Cover the open outer end of the drone's motor mount, where the power leads come out of the arm tube and turn back into the speed controller beside it.

Datum: the tube's axis at the mount's flat end face. x runs across the arm, z up, depth outward.
- M3 threads in the face at (0, 23.5) and (4.5, -25).
- The tube's bore is 36 mm. Two 6.4 mm leads and a thin cable swing about 10 mm out from the face.
- The controller lies on the negative x side, from x = -25 to -40. Its lead opening is 26 mm high, centred on z = 0, and must be covered too.
- The motor's underside is at z = 31 above you, and its spinning rim starts at z = 36.

No load beyond knocks and downwash. Full sun, pesticide, daily hosing. The cap comes off for repairs. 4,000 a year.

At 4,000 a year a thin shell of this shape suits injection moulding. ASA is chosen because it keeps its strength and colour in the sun.

The cap is a 2 mm shell, 26 mm deep and 52 mm wide, from z = -38 to 30. That leaves 24 mm inside for the leads to turn and 1 mm under the motor. On the controller's side a bump reaches x = -41 and covers 34 mm of height, so the lead opening is under the same part.

The shell opens toward the mount and leaves the mould along the arm. The top, bottom and sides lean about 2° for that, and the outer edges are rounded to 4 mm.

Two slot-shaped pockets run from the front down to the end face. Each screw clamps just 2 mm of plastic straight onto the mount, so short M3 x 8 screws do and the shell is not squeezed.

CAD program (build123d, mm):

```python
"""Pod cap."""

import functools
from collections import namedtuple
from build123d import *

SIDES = (1, -1)
CAP_HALF, CAP_TOP, CAP_BOTTOM, CAP_DEPTH, CAP_WALL, CAP_EDGE = 26, 30, -38, 26, 2, 4
CAP_BOLTS = [(0, 23.5), (4.5, -25)]
CAP_POCKET = (17, 6.5)
CAP_FACETS = [(0, 0, (0, -CAP_DEPTH, 0)), (25, 0, (11, -CAP_DEPTH, 0)), (88, 0, (CAP_HALF, 0, 0)), (0, 88, (0, 0, CAP_TOP)), (0, -88, (0, 0, CAP_BOTTOM)), (180, 0, (0, 20, 0))]
BUMP_X = -26
BUMP_FACETS = [(0, 0, (0, -18, 0)), (88, 0, (15, 0, 0)), (0, 88, (0, 0, 17)), (0, -88, (0, 0, -17)), (180, 0, (0, 16, 0))]
CLEAR = {3: 3.4, 4: 4.5, 5: 5.5}
Bore = namedtuple("Bore", "at along d depth tap tap_depth pitch", defaults=(0, 0, 0))
X = Vector(1, 0, 0)
Y = Vector(0, 1, 0)


def outline(points):
    """A face through (x, y) or (x, y, corner radius)."""
    if sum(a[0] * b[1] - b[0] * a[1] for a, b in zip(points, points[1:] + points[:1])) < 0:
        points = points[::-1]
    face = Face(Wire.make_polygon([p[:2] for p in points]))
    for x, y, radius in (p for p in points if len(p) == 3):
        face = face.fillet_2d(radius, [face.vertices().sort_by_distance((x, y, 0))[0]])
    return face


def block(x0, x1, y0, y1, z0, z1):
    return Solid.make_box(abs(x1 - x0), abs(y1 - y0), abs(z1 - z0), Plane((min(x0, x1), min(y0, y1), min(z0, z1))))


def turned(profile, axis=Axis.Z):
    """A body of revolution about Z or X through (diameter, station)."""
    plane = Plane.XZ if axis == Axis.Z else Plane.YX
    return Solid.revolve(plane * outline([(p[0] / 2, *p[1:]) for p in profile]), 360, axis)


def drill(holes):
    """Cuts drilled holes with their points, and threads at the major diameter."""
    for h in holes:
        mouth = [(h.tap, 0), (h.tap, h.tap_depth), (h.d, h.tap_depth)] if h.tap else [(h.d, 0)]
        add(Plane(h.at, z_dir=h.along) * turned([(0, 0), *mouth, (h.d, h.depth), (0, h.depth + 0.3 * h.d)]), mode=Mode.SUBTRACT)


def faceted(facets, radius, inset=0):
    """A convex body, the same on both sides of x = 0, with every edge blended; inset gives the room inside a wall."""
    core = block(-900, 900, -900, 900, -900, 900)
    for heading, rise, (x, y, z) in facets:
        for side in SIDES if heading % 180 else (1,):
            normal = (-Y).rotate(Axis.X, -rise).rotate(Axis.Z, side * heading)
            core = core.split(Plane(Vector(side * x, y, z) - normal * radius, z_dir=normal), Keep.BOTTOM)
    return core.offset_3d(None, radius - inset)


@functools.cache
def pod_cap_body(inset=0):
    """Its face looks along -y; the bump on its side covers the controller's leads."""
    with BuildPart() as body:
        add(faceted(CAP_FACETS, CAP_EDGE, inset))
        add(Pos(BUMP_X, 0, 0) * faceted(BUMP_FACETS, CAP_EDGE, inset))
        for _, z in CAP_BOLTS:
            with BuildSketch(Plane((0, inset - CAP_WALL, z), X, -Y)):
                SlotOverall(CAP_POCKET[0] + 2 * inset, CAP_POCKET[1] + 2 * inset)
            extrude(amount=CAP_DEPTH + 1, taper=-0.7, mode=Mode.SUBTRACT)
    return body.part


with BuildPart() as cap:
    add(pod_cap_body())
    add(pod_cap_body(CAP_WALL), mode=Mode.SUBTRACT)
    split(bisect_by=Plane.XZ)
    drill([Bore((x, 1, z), -Y, CLEAR[3], CAP_WALL + 2) for x, z in CAP_BOLTS])

result = cap.part
```
